This beam presses the front of a transformer's top yoke and holds the three coils down; 300 are needed a year. Measure x from the middle limb, y forward from the core's middle plane, and z from the line through the pins in the upper holes of three tie plates at x 0 and ±550, which hold the beam down. It bears at y 130 on a flat board 170 high. Four M16 studs at x ±698, z ±45 pull it back with 15 kN each. At y 170, six M10 screws, 106 either side of each limb, push it up with 7 kN each, and two M8 barrier posts hang at x ±275. An M8 earthing screw comes on top at x 750, y 170. Lifting adds 14 kN upward at x ±455. Live copper begins at z −210 and needs 120 mm of air. Spacers at x ±805 stop its ends at y 130.

The beam needs a flat back for the board and a ledge at y 170 for the screws, which is a channel with its flanges forward. No standard rolled channel is 180 x 70 with an even 10 wall, so I weld it from 10 thick S235 plate, with full-penetration seams ground flush, 1,630 long to cover the spacers. I straighten it, then drill, tap and paint it, but leave the earthing screw's seat bare. At 180 high its underside lies at z −90, just 120 from live copper.

The wall follows from the pressure screws. Each pushes halfway out on a 60 flange, so the root sees about 6 × 0.37 × 7,000 / 10² = 155 MPa. A wall of 8 would reach 243 and yield. The upward loads hardly bend the whole beam: 7 kN on the 106 overhang beyond an outer tie gives 5 MPa, and the lift between two ties 7.

The lower flange is tapped M10 for the screws and M8 for the posts, the upper one M8 for the earthing screw. The web has four holes of 18 for the studs, three of 20 for pins that enter the tie plates, and a spare one of 9.

CAD program (OpenSCAD, mm):

```openscad
// Front clamp.

$fn = 96;

CLEAR_8 = 9;
CLEAR_16 = 18;
CHANNEL_H = 180;
CHANNEL_W = 70;
CHANNEL_T = 10;
CLAMP_L = 1630;
WEB_Y = 130;
GAUGE_Y = 170;  // line of the holes in the flanges
UPPER_Z = 1172;
STUD_X = 698;
STUD_DZ = 45;
BOND_STRAP_X = 750;
SPARE_HOLE = [390, UPPER_Z + 5];
PITCH = 550;
PHASES = [-PITCH, 0, PITCH];
PIN_D = 20;
UPPER_BLOCK_ANGLE = 32;
PRESS_R = GAUGE_Y / cos(UPPER_BLOCK_ANGLE);
SIDES = [-1, 1];
eps = 0.01;

// A point round a limb; angles run from the front toward +x.
function polar(r, angle) = [r * sin(angle), -r * cos(angle)];

// Channel with the back of its web on the y axis and its flanges toward -x.
module channel_section(height) {
    difference() {
        translate([-CHANNEL_W, -height / 2])
            square([CHANNEL_W, height]);
        translate([-CHANNEL_T - CHANNEL_W, -height / 2 + CHANNEL_T])
            square([CHANNEL_W, height - 2 * CHANNEL_T]);
    }
}

// A yoke clamp, flanges to the front, which is -y here. The origin lies in the core's middle plane, at half the clamp's height. Holes: [x, z, d] in the web, [x, d] in the flanges.
module clamp(web, top, bottom) {
    difference() {
        translate([0, -WEB_Y, 0])
            rotate([90, 0, 90])
                linear_extrude(height = CLAMP_L, center = true)
                    channel_section(CHANNEL_H);
        for (hole = web)
            translate([hole[0], -WEB_Y + eps, hole[1]])
                rotate([90, 0, 0])
                    cylinder(d = hole[2], h = CHANNEL_T + 2 * eps);
        for (hole = top)
            translate([hole[0], -GAUGE_Y, 0])
                cylinder(d = hole[1], h = CHANNEL_H / 2 + eps);
        for (hole = bottom)
            translate([hole[0], -GAUGE_Y, -CHANNEL_H / 2 - eps])
                cylinder(d = hole[1], h = CHANNEL_H / 2 + eps);
    }
}

POST_HOLES = [for (s = SIDES) [s * PITCH / 2, 8]];
PRESS_HOLES = [for (x = PHASES, s = SIDES) [x + s * polar(PRESS_R, UPPER_BLOCK_ANGLE)[0], 10]];
STUD_HOLES = [for (s = SIDES, t = SIDES) [s * STUD_X, t * STUD_DZ, CLEAR_16]];
UPPER_PIN_HOLES = [for (x = PHASES) [x, 0, PIN_D]];

clamp(
    web = concat(STUD_HOLES, UPPER_PIN_HOLES, [[SPARE_HOLE[0], SPARE_HOLE[1] - UPPER_Z, CLEAR_8]]),
    top = [[BOND_STRAP_X, 8]],
    bottom = concat(POST_HOLES, PRESS_HOLES)
);
```
